This forked end of a robot's forearm holds a tilting wrist, 75 mm wide at its widest, and that joint's motor. From the tilt axis, x forward and y left, a tube meets it at x = −175 with a 64 mm bore, M5 threads at (±26, ±26) and a 4 mm dowel at y = 39. On the right a 60 mm gear ring seats at y = −40, with eight M3 screws on a 54 mm circle; on the left a 23 mm journal enters from y = 46, its flange held by four M3 on a 31 mm circle. The motor, 40 mm square and 74 mm long, lies crosswise at x = −111 on a 64 × 46 mm plate at y = −38, and drives the gear by a belt outside the right prong. The gear's pulley runs in a bearing carrier in the right prong, with a 44 mm pilot and a 56 mm flange, held from outside by three M3 on a 50 mm circle. Two stop buffers for the wrist screw into the wall between the prongs with M4 studs, at x = −65, y = 0 and z = ±26. To set the joint's zero, a 6 mm pin goes through the left prong at x = −18.5, z = 18.5; a rubber stopper shuts its hole in use. Two cable clips (M3) and an earth wire (M4) are screwed on inside. Lids close both sides at y = ±46, with nine M3 screws each. The wrist can twist the fork with 35 N m. We build 400 a year, for workshops with coolant mist.

Motor room, prongs and flange come as one A356 sand casting, because their seats must stay in line across the wrist. The room opens to the left for the cables. The motor goes in from the right, through a window in a 6 mm web that carries its plate.

The prongs stand 79 mm apart, which leaves the wrist 2 mm a side, and are 6.5 mm thick. A twist of 35 N m puts about 630 N up on one prong and down on the other, over bearings some 55 mm apart. At the root, 65 mm back and 80 mm deep, that is about 6 MPa in bending. The bearings sit some 15 mm inside the middle of each prong, so the same force also twists the prong with about 9.5 N m, which adds some 9 MPa of shear. Both are far below the yield of A356.

The left boss ends at y = 32.3, so the wrist can be lifted in and then moved across into the gear's shallow seat.

The screws to the tube sit on a 9 mm flange behind the closed wall between the prongs. Four 9 mm holes in that wall pass an M5 head and its key, and can be plugged afterwards.

The part in FreeCAD (millimetres):

```python
"""Forearm fork."""

import math
import FreeCAD as App
import Part
from FreeCAD import Vector

FOREARM = 365
J4_SEAM, TUBE_L = 66, 124
FORK_L = FOREARM - J4_SEAM - TUBE_L
WALL = 5
DRAFT = 1.2
FORK_HALF, FORK_GAP, FORK_CROTCH, NOSE_R = 46, 39.5, 65, 35.5
FORK_SIDE = ((-FORK_L - 6, -42, 0), (-110, 858, 900), (0, 0, NOSE_R + 0.5), (-110, -858, 900), (-FORK_L - 6, 42, 0))
WRIST_R = 34
WRIST_IDLE = 30.5
PITCH = {3: 0.5, 4: 0.7}
TAP_DRILL = {3: 2.5, 4: 3.3}
CLEAR = {3: 3.4, 5: 5.5}
LEAD_IN = 0.4
GAUGE_D = 6
WAY = {"+X": Vector(1, 0, 0), "-X": Vector(-1, 0, 0), "+Y": Vector(0, 1, 0), "-Y": Vector(0, -1, 0)}
MIDDLE = ((0, 0),)


def polar(r, angles, centre=(0, 0)):
    return tuple((centre[0] + r * math.cos(math.radians(a)), centre[1] + r * math.sin(math.radians(a))) for a in angles)


def ring(circle, count, centre=(0, 0)):
    """Places on a bolt circle, half a step off the axes."""
    return polar(circle / 2, [(k + 0.5) * 360 / count for k in range(count)], centre)


def four(u, v, centre=(0, 0)):
    return tuple((centre[0] + a * u, centre[1] + b * v) for a, b in ((1, 1), (-1, 1), (-1, -1), (1, -1)))


def tangents(circles):
    """The outward normal of the tangent that leaves each circle."""
    normals = []
    for (x0, y0, r0), (x1, y1, r1) in zip(circles, [*circles[1:], circles[0]]):
        run = Vector(x1 - x0, y1 - y0, 0)
        sine = (r0 - r1) / run.Length
        way = run.normalize()
        normals.append(way * sine + Vector(way.y, -way.x, 0) * math.sqrt(1 - sine * sine))
    return normals


def facing(face, level, at=(0, 0)):
    """The placement that looks along face at that level; at holds the other two coordinates, in the order x, y, z."""
    place = Vector(level, at[0], at[1]) if face[1] == "X" else Vector(at[0], level, at[1])
    return App.Placement(place, App.Rotation(Vector(0, 0, 1), WAY[face]))


def profile(d, depth, kind):
    """Half section of a hole that enters at z = 0."""
    r, z = d / 2, -depth
    if kind == "tap":
        core, end = TAP_DRILL[d] / 2, z - 2 * PITCH[d]
        return ((0, 0), (r, 0), (r, z), (core, z), (core, end), (0, end - core * math.tan(math.radians(20))))
    if kind == "seat":
        return ((0, 0), (r + LEAD_IN, 0), (r, -LEAD_IN), (r, z), (0, z))
    return ((0, 0), (r, 0), (r, z), (0, z))


MOTOR_FRAME = 40  # across the flange's flats


def pitch_r(pitch, teeth):
    return pitch * teeth / (2 * math.pi)


def belt_centres(length, small, large):
    free = length - math.pi * (small + large)
    return (free + math.sqrt(free ** 2 - 8 * (large - small) ** 2)) / 4


J5_SMALL, J5_LARGE = pitch_r(3, 20), pitch_r(3, 32)
J5_BELT = (300, 6)
J5_SPAN = belt_centres(J5_BELT[0], J5_SMALL, J5_LARGE)
J5_MOTOR_AT = (-J5_SPAN, 0)
FLAT_SPLINE = (60, 5)
FLAT_HOLES = ring(54, 8)
FIT = 0.04
GLAND = (1.4, 0.8)
WRIST_SHIM = (23, 20.05, 0.5)
J5_STUB_HOLES = ring(31, 4)


def on_rim(circles, inset, *places):
    """Screw places (x, z), each on the circle of that number at that angle."""
    return tuple(polar(circles[k][2] - inset, [a], circles[k][:2])[0] for k, a in places)


POCKET = {3: 6}
FORK_RIM = ((5 - FORK_L, -37, 5), *FORK_SIDE[1:4], (5 - FORK_L, 37, 5))
FORK_COVER_SCREWS = ((8 - FORK_L, -36), *on_rim(FORK_RIM, 5.5, (1, -90), (1, -86.7), (2, -90), (2, 0), (2, 90), (3, 86.7), (3, 90)), (8 - FORK_L, 36))
J5_GAUGE = ((-18.5, 18.5),)
ARM_WALL = 4.5
SLOT_PLAY = 3
FORK_FLANGE = 9
FORK_SPIGOT = (64, 3)
FORK_WAY = 52
FORK_SCREWS, FORK_DOWEL, SMALL_DOWEL = four(26, 26), ((39, 0),), (4, 12)
J5_RIM, J5_MOUNT, J5_WEB, FORK_SEAT = FORK_GAP - 1, 40, (32, 38), (35.4, 20)
IDLE_BOSS = WRIST_IDLE + J5_MOUNT - J5_RIM + 0.3  # leaves the wrist the room to move across into the spline's seat
J5_PLATE_SCREWS = four(26.5, 13)
J5_POCKET = (70, 52, 8)
CARRIER_FLANGE = (56, 2)
CARRIER_PILOT = (44, 5.8)
CARRIER_SCREWS = polar(25, (45, 180, 315))
KEY_WAY_D, J5_STOPS, FORK_CLIP, FORK_POST, FORK_EARTH = 9, ((0, 26), (0, -26)), ((-66, 12.5),), ((-157, 11),), ((-66, -17),)
# Like holes that enter at one level: name, face, level, places, diameter, depth, kind.
# kind: drill (through), tap, tap through, ream, sink (flat bottom), bore or seat (fine-bored, with a lead-in)
FORK_HOLES = (
    ("harness way", "-X", -FORK_L - FORK_SPIGOT[1], MIDDLE, FORK_WAY, FORK_SPIGOT[1] + FORK_FLANGE + 2, "bore"),
    ("tube screws", "-X", -FORK_L, FORK_SCREWS, CLEAR[5], FORK_FLANGE + 1, "drill"),
    ("dowel", "-X", -FORK_L, FORK_DOWEL, SMALL_DOWEL[0], 6, "ream"),
    ("ways for the tube screws", "+X", -FORK_CROTCH, FORK_SCREWS, KEY_WAY_D, WALL, "drill"),
    ("J5 stops", "+X", -FORK_CROTCH, J5_STOPS, 4, WALL, "tap through"),
    ("carrier flange seat", "-Y", -FORK_HALF, MIDDLE, CARRIER_FLANGE[0] + 0.2, CARRIER_FLANGE[1], "bore"),
    ("carrier pilot", "-Y", CARRIER_FLANGE[1] - FORK_HALF, MIDDLE, CARRIER_PILOT[0], 7, "seat"),
    ("carrier screws", "-Y", CARRIER_FLANGE[1] - FORK_HALF, CARRIER_SCREWS, 3, 4, "tap through"),
    ("J5 screw seats", "-Y", -FORK_HALF, FLAT_HOLES, POCKET[3], CARRIER_FLANGE[1], "sink"),
    ("J5 reducer screws", "-Y", CARRIER_FLANGE[1] - FORK_HALF, FLAT_HOLES, CLEAR[3], 4, "drill"),
    ("motor plate screws", "-Y", -J5_WEB[1], four(*J5_PLATE_SCREWS[0], J5_MOTOR_AT), 3, J5_WEB[1] - J5_WEB[0], "tap through"),
    ("clip post", "-Y", -FORK_HALF, FORK_POST, 3, WALL, "tap through"),
    ("right cover screws", "-Y", -FORK_HALF, FORK_COVER_SCREWS, 3, 9, "tap"),
    ("stub bore", "-Y", WRIST_IDLE, MIDDLE, WRIST_SHIM[0], FORK_HALF - WRIST_IDLE + 0.5, "ream"),
    ("J5 gauge hole", "+Y", FORK_HALF, J5_GAUGE, GAUGE_D, FORK_HALF - IDLE_BOSS + 0.5, "ream"),
    ("stub screws", "+Y", FORK_HALF, J5_STUB_HOLES, 3, 7.5, "tap"),
    ("clip screw", "+Y", FORK_HALF, FORK_CLIP, 3, 6, "tap"),
    ("earth screw", "+Y", FORK_HALF, FORK_EARTH, 4, 6.2, "tap"),
    ("left cover screws", "+Y", FORK_HALF, FORK_COVER_SCREWS, 3, 8, "tap"),
)


def lean(length, angle=DRAFT):
    return length * math.tan(math.radians(angle))


def side(y):
    """The upright plane at y, with x and z as its coordinates; it looks along -y."""
    return App.Placement(Vector(0, y, 0), App.Rotation(Vector(1, 0, 0), 90))


def outline(circles, inset, place):
    """The wire that runs anticlockwise round the circles, set in by inset."""
    normals, bends, edges = tangents(circles), [], []
    for k, (x, y, r) in enumerate(circles):
        before, after = normals[k - 1], normals[k]
        left = max(r - inset, 0)
        centre = Vector(x, y, 0) - (before + after) * ((left - r + inset) / (1 + before.dot(after)))
        middle = (before + after).normalize()
        bends.append([place.multVec(centre + way * left) for way in (before, middle, after)])
    for (start, middle, end), following in zip(bends, [*bends[1:], bends[0]]):
        if (end - start).Length > 1e-6:
            edges.append(Part.Arc(start, middle, end).toShape())
        edges.append(Part.LineSegment(end, following[0]).toShape())
    return Part.Wire(edges)


def oblong(x0, x1, y0, y1, r):
    return ((x1 - r, y0 + r, r), (x1 - r, y1 - r, r), (x0 + r, y1 - r, r), (x0 + r, y0 + r, r))


def slab(circles, place, depth, inset=0.0):
    """An outline raised from its plane."""
    return Part.Face(outline(circles, inset, place)).extrude(place.Rotation.multVec(Vector(0, 0, depth)))


def parted(circles, half, inset=0.0):
    """An outline raised both ways from the parting plane y = 0, with draft."""
    halves = [
        Part.makeLoft([outline(circles, inset, side(0)), outline(circles, inset + lean(half), side(way * half))], True, True)
        for way in (-1, 1)
    ]
    return halves[0].fuse(halves[1])


def turned(points, place):
    """A profile of (radius, height) revolved about the placement's z axis."""
    corners = [Vector(r, 0, z) for r, z in points]
    face = Part.Face(Part.makePolygon(corners + corners[:1]))
    return face.revolve(Vector(0, 0, 0), Vector(0, 0, 1), 360).transformed(place.toMatrix())


def rod(d, y0, y1):
    return Part.makeCylinder(d / 2, y1 - y0, Vector(0, y0, 0), Vector(0, 1, 0))


def fork_gap():
    """The room between the prongs, less the round seats for the J5 reducer and the idle stub."""
    gap = slab(oblong(-FORK_CROTCH, 80, -FORK_GAP, FORK_GAP, 6), App.Placement(Vector(0, 0, -70), App.Rotation()), 140)
    gap = gap.cut(rod(2 * WRIST_R, -FORK_HALF, -J5_RIM))
    return gap.cut(rod(2 * WRIST_R, IDLE_BOSS, FORK_HALF))


def fork_skin():
    skin = parted(FORK_SIDE, FORK_HALF).cut(fork_gap())
    return skin.cut(box(-FORK_L - 20, -FORK_L, -60, 60, -60, 60))


def box(x0, x1, y0, y1, z0, z1):
    return Part.makeBox(x1 - x0, y1 - y0, z1 - z0, Vector(x0, y0, z0))


def centred(width, height, r, at=(0, 0)):
    return oblong(at[0] - width / 2, at[0] + width / 2, at[1] - height / 2, at[1] + height / 2, r)


def bosses(places, r, start, end):
    """Screw bosses with draft: radius r at y = start, wider toward end."""
    height = abs(end - start)
    way = Vector(0, math.copysign(1, end - start), 0)
    return [Part.makeCone(r, r + lean(height, 2), height, Vector(x, start, z), way) for x, z in places]


def fork_room():
    """Room for the J5 motor, open to the left cover, with a window to the belt side."""
    room = parted(FORK_SIDE, FORK_HALF + 20, inset=ARM_WALL)
    room = room.common(box(FORK_FLANGE + 1 - FORK_L, -FORK_CROTCH - WALL, WALL - FORK_HALF, 80, -60, 60))
    room = room.cut(box(J5_MOTOR_AT[0] - J5_POCKET[0] / 2 - WALL, 0, -60, -J5_WEB[0], -60, 60))
    for way in (1, -1):
        room = room.cut(bosses(FORK_COVER_SCREWS, 4, way * (FORK_HALF + 2), way * (FORK_HALF - 12.5)))
    room = room.fuse(slab(centred(MOTOR_FRAME + 1 + SLOT_PLAY, MOTOR_FRAME + 3, 5, J5_MOTOR_AT), side(-20), 25))
    room = room.fuse(slab(centred(*J5_POCKET, J5_MOTOR_AT), side(-J5_WEB[1] - 1.5), 25, inset=2))
    return room.removeSplitter()


spigot_r, spigot_l = (FORK_SPIGOT[0] - FIT) / 2, FORK_SPIGOT[1]
spigot = turned(((0, 0), (spigot_r, 0), (spigot_r, spigot_l - LEAD_IN), (spigot_r - LEAD_IN, spigot_l), (0, spigot_l)), facing("-X", -FORK_L))

fork = fork_skin().fuse(spigot)
fork = fork.cut(fork_room())
fork = fork.cut(slab(centred(*J5_POCKET, J5_MOTOR_AT), side(-J5_WEB[1]), 10))
flange_inside = App.Placement(Vector(FORK_FLANGE - FORK_L, 0, 0), App.Rotation(Vector(1, 1, 1), 120))  # y and z as its coordinates
fork = fork.cut(slab(centred(2 * FORK_SEAT[0], 2 * FORK_SEAT[0], FORK_SEAT[1]), flange_inside, 6))
fork = fork.cut(rod(FLAT_SPLINE[0], -J5_MOUNT, -J5_RIM))  # seat of the circular spline, and its O-ring's recess
fork = fork.cut(rod(CARRIER_PILOT[0] + 2 * GLAND[0], -J5_MOUNT - GLAND[1], -J5_RIM))
for name, face, level, places, d, depth, kind in FORK_HOLES:
    fork = fork.cut([turned(profile(d, depth, kind), facing(face, level, at)) for at in places])

result = fork.removeSplitter()
Part.show(result)
```
